On top of a grinder's column a ball thrust bearing carries the screw that raises the wheelhead. Grinding dust settles there and must be kept out of the bearing by this part.

- It sits in a round recess in the column's cap, 36 mm in diameter and 3.5 mm deep.
- A graduated dial turns above the recess. Its flat underside is 4 mm above the recess's floor.
- The bearing stands in the middle of the recess. It is 26 mm in diameter, and its upper ring turns with the dial.
- The dial is turned slowly by hand and must stay light to turn.
- Oil from the bearing may reach the part.

Sixty a year.

A slow dial over a dusty gap of half a millimetre needs a wiper, not a lip seal. Wool felt holds oil, catches grit and adds hardly any drag, and a ring of it is simply cut from sheet.

The outside is 36, to fill the recess. A ring 4 mm thick would stand 0.5 mm proud of the cap and only just meet the dial's underside. That isn't enough: with no squeeze, a ring that is cut from slightly thin sheet, or has worn, leaves a gap for the dust. So the ring is 5 mm thick, and the dial squeezes it by 1 mm. Soft felt pressed by a fifth pushes back with some 0.05 N/mm², which is 20 N on the ring's 402 mm². With a friction of 0.3 at a mean radius of 16 mm that makes 0.1 N·m, or less than 2 N at the handle of the dial's handwheel, 61 mm from the axis. The dial stays light to turn.

The only free size left is the bore. At 28 it leaves 1 mm all round the 26 mm bearing, so that loose fibres aren't drawn in by the turning ring. The wiping band that remains is 4 mm wide.

CAD program (CadQuery, mm):

```python
"""Cap felt. Wipes the lift dial's underside, and stands clear of the bearing."""

import cadquery as cq

FELT_RING = (26, 36, 4)  # bore, outside, width of the machine's other felt ring; this one's bore is 2 larger
SQUEEZE = 1  # this one is so much thicker than its room, and the dial presses it down

bore, outside, width = FELT_RING
result = cq.Workplane("XY").circle(outside / 2).circle((bore + 2) / 2).extrude(width + SQUEEZE)
```
